This is the front half of the cover round a reception robot's base. Heights are from the floor, the rest from the body's vertical axis.

- Below: a bumper, 406 mm wide and reaching 190 ahead, ends at 116 high. A lip 4 high stands on it, 1.65 inside its outline.
- Above: a round band, 260 across, starts at 337.
- Behind: the rear half meets it in the plane through both sides.
- Fixing points: metal flanges with 3.3 mm holes, reached from behind, at ±125, 136 ahead, 184 high, and at ±72, 97 ahead, 300 high.
- A depth camera looks forward at 293 high through a round-ended bezel of 92 x 27.

Shoes and luggage will knock it. It is in full view and should show no screws. 1,000 a year.

A visible double curve with fixings only on its inside suits injection moulding, here in white ABS with a 3 mm wall. Because the halves part at the sides, this one draws straight forward, and window, bosses and ribs all lie in that direction.

The shape sweeps from the bumper's outline in to the band. At the foot the inside is cut back to a 1.45 wall, which slides over the bumper's lip from the front and hides the joint. Along both side seams a tongue reaches 3 past the parting plane, to keep the two halves level.

Four bosses meet the metal flanges and take thread-forming screws from behind, so none shows. Three level ribs, about 12 deep at the middle, stiffen the front against knocks; they are about half as thick as the wall, so that they do not mark the outside. The bosses' own walls are up to 2.5 thick at the root, five sixths of the skin's, and would mark it. Walls of half the skin's would make a boss only 5 across, and a 2.9 screw wants about twice its own width. So a ring 1 deep and 2 wide is cut into the skin's inside round each root, which leaves the skin 2 thick there, and the pilot holes run on to the skin: 2.5 shorter, they would leave the lower two bosses solid at the root. The camera's window has a border 4 wide, sunk by 0.7. A fine line, 0.25 deep, runs above the bumper.

The part in build123d (millimetres):

```python
"""Skirt front."""

import math
from functools import cache
from build123d import *

ALU = 2.28  # sheet of the metal flanges
WALL = 3  # large mouldings
SEAM = 0.4  # gap between two shells
TONGUE = 3  # how far one shell laps under the next
PILOT = {2.2: 1.75, 2.9: 2.3}  # holes for thread-forming screws
DECK_Z = 196
SCANNER_DECK_Z = 312
DECK = (244, -136, 138)
FRONT_LUG_X = 125
RIB_HOLE = 14
PANEL_SCREW_X = 72
CAMERA_FLANGE_Y = -97
SKIRT_Z = 116
BAND_Z = 337
SKIRT_ROWS = [(SKIRT_Z, 203, 190, 220.6, 20), (168, 200.4, 186.2, 216.4, 19.5), (192, 196.8, 181.5, 210, 18), (205, 192.5, 177, 203, 16), (219, 185, 171, 193, 13),
              (232, 173.5, 164, 180, 9), (246, 160.5, 156, 165.5, 5), (260, 150, 149, 154, 2), (274, 143, 143, 145.5, 0.5), (290, 137.5, 138, 139, 0), (318, 132, 132.3, 132.3, 0), (BAND_Z - SEAM, 130.3, 130.3, 130.3, 0)]
DOCK_Y = 184  # a flat at the back of the rear half, for a charging dock; it does not touch this half
LAP = 4  # height of the lip between bumper and skirt
DEPTH_Z = 293
DEPTH_WINDOW = (92, 27)
DEPTH_SURROUND = (4.3, 0.7)  # the sunk border of the depth window
CREASE_Z, CREASE_R, CREASE_DEEP = 132, 5, 0.25  # the fine line over the bumper
SKIRT_RIBS = [(140, 174), (172, 171), (262, 133)]  # height and free edge
ROOT_RING = (11.4, 1)  # thins the skin round each boss's root, against sink marks: outside diameter, which narrows to 11 at the skin, and depth


def sin(degrees):
    return math.sin(math.radians(degrees))


def cos(degrees):
    return math.cos(math.radians(degrees))


def tan(degrees):
    return math.tan(math.radians(degrees))


def peg(start, way, d, length, draft=1):
    """A drafted pin that is d across at its start and widens along way."""
    return Solid.make_cone(d / 2, d / 2 + length * tan(draft), length, Plane(start, z_dir=way))


def boss(tip, way, size, length, depth):
    """A boss for a thread-forming screw that grows from its tip along way, and its pilot hole."""
    return peg(tip, way, 2 * size + 0.8, length, 0.7), peg(Vector(tip) - Vector(way), way, PILOT[size] + 0.12, depth + 1, -0.6)


def slot_wire(w, h, z=0, x=0, y=0):
    with BuildSketch() as outline:
        SlotOverall(max(w, h), min(w, h), rotation=90 * (h > w))
    return Pos(x, y, z) * outline.wire()


def box_wire(w, h, r, z=0, x=0, y=0):
    with BuildSketch() as outline:
        RectangleRounded(w, h, r)
    return Pos(x, y, z) * outline.wire()


def ruled(*wires):
    return Solid.make_loft(list(wires), ruled=True)


def even(rows, count):
    """Rows at even steps, on curves that pass through the given ones and never overshoot them."""
    steps = [math.hypot(b[0] - a[0], max(abs(v - u) for u, v in zip(a[1:4], b[1:4]))) for a, b in zip(rows, rows[1:])]
    rates = [[(v - u) / h for u, v in zip(a, b)] for a, b, h in zip(rows, rows[1:], steps)]
    slopes = [rates[0], *([2 * p * q / (p + q) if p * q > 0 else 0 for p, q in zip(a, b)] for a, b in zip(rates, rates[1:])), rates[-1]]
    out = []
    for i in range(count):
        s, k = i * sum(steps) / (count - 1), 0
        while k < len(steps) - 1 and s > steps[k]:
            s, k = s - steps[k], k + 1
        t, h = s / steps[k], steps[k]
        out.append([(1 + 2 * t) * (1 - t) ** 2 * a + t * (1 - t) ** 2 * h * p + t * t * (3 - 2 * t) * b + t * t * (t - 1) * h * q for a, b, p, q in zip(rows[k], rows[k + 1], slopes[k], slopes[k + 1])])
    return out


def inset(rows, wall, sizes):
    """The rows of the surface that lies wall inside; the first sizes after the height shrink."""
    out = []
    for k, row in enumerate(rows):
        a, b = rows[max(k - 1, 0)], rows[min(k + 1, len(rows) - 1)]
        leans = [math.atan2(a[i] - b[i], b[0] - a[0]) for i in range(1, sizes + 1)]
        drop = wall * math.sin(max(*leans, 0))
        out.append([row[0] - drop, *(v - (wall - drop * math.sin(t)) / math.cos(t) for v, t in zip(row[1:], leans)), *row[sizes + 1:]])
    return out


def skin(section, rows, count, sizes, wall=0, past=(0, 0)):
    """A smooth solid through rows; with wall, the one that lies so far inside. past runs it on beyond its two ends."""
    rows = inset(even(rows, count), wall, sizes)
    for k, near, far in ((0, 1, past[0]), (-1, -2, past[1])):
        f = far / math.dist(rows[k][:2], rows[near][:2])
        rows[k] = [v + (v - u) * f for u, v in zip(rows[near], rows[k])]
    return Solid.make_loft([section(*row) for row in rows])


def plan(z, half, depth, reach, shift):
    """A section of skirt or bumper: front, back and both sides are bows that meet at four corners."""
    x, y = (reach + shift) * cos(45), (reach - shift) * cos(45)
    out_x, out_y, near = x + (half - x) * 4 / 3, y + (depth - y) * 4 / 3, 0.448
    bows = [[(-x, -y), (-near * x, -out_y), (near * x, -out_y), (x, -y)], [(x, -y), (out_x, -near * y), (out_x, near * y), (x, y)]]
    return Wire([Edge.make_bezier(*[(s * u, s * v, z) for u, v in bow]) for s in (1, -1) for bow in bows])


def below(shape, z):
    return shape.split(Plane.XY.offset(z), Keep.BOTTOM)


def seam_slab(seam, walls, reach, spare=0):
    """A slab that crosses a seam by reach and lies so far under the skin at its root and its tip. seam: its place, the shell's rows, their count, the two columns that give the section, its ends."""
    place, rows, count, columns, (low, high) = seam
    sections = []
    for wall, z in zip(walls, (SEAM / 2, -reach)):
        a, b = [[(s * row[k], row[0], z) for row in inset(even(rows, count), wall, 3)] for s, k in zip((-1, 1), columns)]
        sections.append(Wire([Edge.make_spline(a), Edge.make_line(a[-1], b[-1]), Edge.make_spline(b[::-1]), Edge.make_line(b[0], a[0])]))
    return below(place * ruled(*sections), high + spare).split(Plane.XY.offset(low - spare))


def tongue(seam):
    return seam_slab(seam, (1.65, 1.8), TONGUE).cut(seam_slab(seam, (2.8, 2.65), TONGUE, 1))


def inner_ribs(place, ribs):
    """Level ribs with a straight free edge, which draw along the place's z."""
    return [place * ruled(box_wire(400, 1.3, 0.4, edge, y=z), box_wire(400, 1.7, 0.4, edge + 16, y=z)) for z, edge in ribs]


FRONT = (0, -1, 0)
FACING = Location(Plane.XZ)  # x stays, y points up, z points to the front
ABOUT = Rot(0, 0, 180)


def docked(shape, wall, lean):
    """The shape without what lies behind the docking flat."""
    return shape.split(Plane((0, DOCK_Y - wall, SKIRT_Z), z_dir=(0, cos(lean), sin(lean))), Keep.BOTTOM)


@cache
def lap_body(wall, z0, z1):
    _, half, depth, reach, shift = SKIRT_ROWS[0]
    return docked(ruled(*[plan(z, *(v - wall - (z - SKIRT_Z) * tan(2) for v in (half, depth, reach)), shift) for z in (z0, z1)]), wall, 2)


@cache
def skirt_body(wall=0):
    return docked(skin(plan, SKIRT_ROWS, 18, 3, wall, (1, 2) if wall else (0, 0)), wall, 2)


SKIRT_SCREW_Z = (DECK_Z + ALU - RIB_HOLE, SCANNER_DECK_Z + ALU - RIB_HOLE)
SKIRT_SCREWS = [(s * x, y, z) for x, y, z in zip((FRONT_LUG_X, PANEL_SCREW_X), (DECK[1], CAMERA_FLANGE_Y), SKIRT_SCREW_Z) for s in (-1, 1)]
SKIRT_SEAM = (FACING, SKIRT_ROWS, 18, (1, 1), (SKIRT_Z + LAP + 2, BAND_Z - 10))


def depth_prism(grow, y0=110, y1=160):
    return FACING * ruled(*[slot_wire(DEPTH_WINDOW[0] + 2 * grow + s, DEPTH_WINDOW[1] + 2 * grow + s, z, y=DEPTH_Z) for z, s in ((y0, -0.5), (y1, 0.7))])


def skirt_half(way, bosses, holes, roots=()):
    """The skirt parts at its sides. The rear half comes off first, and uncovers the screws of the front half."""
    cavity = skirt_body(WALL)
    for root in roots:
        cavity += skirt_body(WALL - ROOT_RING[1]) & root
    with BuildPart() as half:
        add(skirt_body())
        add(cavity.cut(*bosses, *inner_ribs(FACING if way == FRONT else ABOUT * FACING, SKIRT_RIBS)), mode=Mode.SUBTRACT)
        add(lap_body(1.45, SKIRT_Z - 1, SKIRT_Z + LAP + SEAM), mode=Mode.SUBTRACT)
        add(holes, mode=Mode.SUBTRACT)
        split(bisect_by=Plane(Vector(way) * SEAM / 2, z_dir=way))
    return half.part


def crease():
    z, half, depth, reach, shift = min(even(SKIRT_ROWS, 200), key=lambda row: abs(row[0] - CREASE_Z))
    off = CREASE_R - CREASE_DEEP
    bow = plan(z, half, depth + off, reach + off, shift).edges().sort_by(Axis.Y)[0].trim(0.04, 0.96)
    return Solid.sweep(Face(Wire.make_circle(CREASE_R, Plane(bow @ 0, z_dir=bow % 0))), Wire([bow]))


bosses, (border, sunk) = [boss(tip, FRONT, 2.9, 24, 19 if k < 2 else 14.5) for k, tip in enumerate(SKIRT_SCREWS)], DEPTH_SURROUND  # the pilot holes end at the skin
roots = [peg(tip, FRONT, ROOT_RING[0], 24, -0.7) for tip in SKIRT_SCREWS]
with BuildPart() as half:
    add(skirt_half(FRONT, [b[0] for b in bosses], [*[b[1] for b in bosses], depth_prism(0.3)], roots))
    add([depth_prism(border).cut(skirt_body(sunk)), crease()], mode=Mode.SUBTRACT)
    add(tongue(SKIRT_SEAM))

result = half.part
```
